- Upper and lower cross member of a router's depth frame; both should be the same piece. They hold the guide rods and the lead screw.
- Datum: the member's middle.
- Side columns: inner faces 75 mm to either side. Each sends in two M5 screws, 10 mm to either side of the middle of the depth, reaching 11 mm in.
- Front face: rod supports 14 mm high, fixed with M5 at 34 and 66 mm to either side; a screw bearing 13 mm high, fixed with M4 at 21 mm to either side. The rods must be adjustable sideways until they run parallel.
- Top face of the upper one: a motor plate, fixed with M4 at 15.5 mm to either side, in two rows 20 mm apart.
- Load: up to 270 N of screw thrust at the middle.
- 2,000 a year.

Sideways adjustment settles the form. In a slotted profile the rod supports hang on sliding nuts, so the fitter can line up the rods and then tighten. Drilled holes would fix any error.

I use 20 x 40 mm profile with 6 mm slots. Its 20 mm front face has one slot for supports and bearing. Its 40 mm top has two slots, 20 mm apart, which match the motor plate's rows. The same piece therefore works above and below.

It is sawn to 150 mm, the distance between the columns. The profile's two cores are 4.2 mm, the right size to tap M5 without drilling. I tap them 15 mm deep at both ends, which leaves 4 mm beyond the screws. The thrust makes at most 270 x 150 / 4 = 10 N m at mid-span, and two screws at each end stop the piece from turning. It is anodised.

The model, in build123d:

```python
"""Crosspiece. Origin in its middle, its length along z; the front face looks toward +y and the top toward -x."""

from build123d import *

SIDES = (-1, 1)
DOWN = (Align.CENTER, Align.CENTER, Align.MAX)
CELL, CORE_D, PROFILE_R = 20, 4.2, 1.5
SLOT_LIP, SLOT_DEPTH = 1.8, 6.1
SLOT_SIDE = [(0, 3.1), (SLOT_LIP, 3.1), (SLOT_LIP, 5.5), (3.44, 5.5), (SLOT_DEPTH, 2.84)]  # depth, half width
VOID_SIDE = [(2.84, 6.1), (6.24, 2.7), (8.2, 2.7)]
RAIL_X = 85
CROSS_L = 2 * RAIL_X - CELL
CROSS_THREAD = 15


def t_slot_profile(cells):
    """20 x 20 or 20 x 40, long side along y."""
    slot = [(-d, b) for d, b in SLOT_SIDE] + [(-d, -b) for d, b in SLOT_SIDE[::-1]]
    cores = [CELL * (k - (cells - 1) / 2) for k in range(cells)]
    mouths = [Location((s * CELL / 2, y), 90 - 90 * s) for s in SIDES for y in cores] + [Location((0, s * cells * CELL / 2), 90 * s) for s in SIDES]
    with BuildSketch() as section:
        RectangleRounded(CELL, cells * CELL, PROFILE_R)
        with Locations(*mouths):
            Polygon(*slot, align=None, mode=Mode.SUBTRACT)
        with Locations(*[(0, y) for y in cores]):
            Circle(CORE_D / 2, mode=Mode.SUBTRACT)
        if cells == 2:
            half = [(x, -y) for x, y in VOID_SIDE] + VOID_SIDE[::-1]
            Polygon(*half, *[(-x, -y) for x, y in half], align=None, mode=Mode.SUBTRACT)
    return section.sketch


def facing(point, way, across=None):
    """A place whose z points along way."""
    return Location(Plane(origin=point, x_dir=across, z_dir=way))


Z = Vector(0, 0, 1)
CORES = (-CELL / 2, CELL / 2)

with BuildPart() as piece:
    extrude(t_slot_profile(2), amount=CROSS_L / 2, both=True)
    with Locations(*[facing((0, y, s * CROSS_L / 2), s * Z) for s in SIDES for y in CORES]):
        Cylinder(2.5, CROSS_THREAD, align=DOWN, mode=Mode.SUBTRACT)

result = piece.part
```
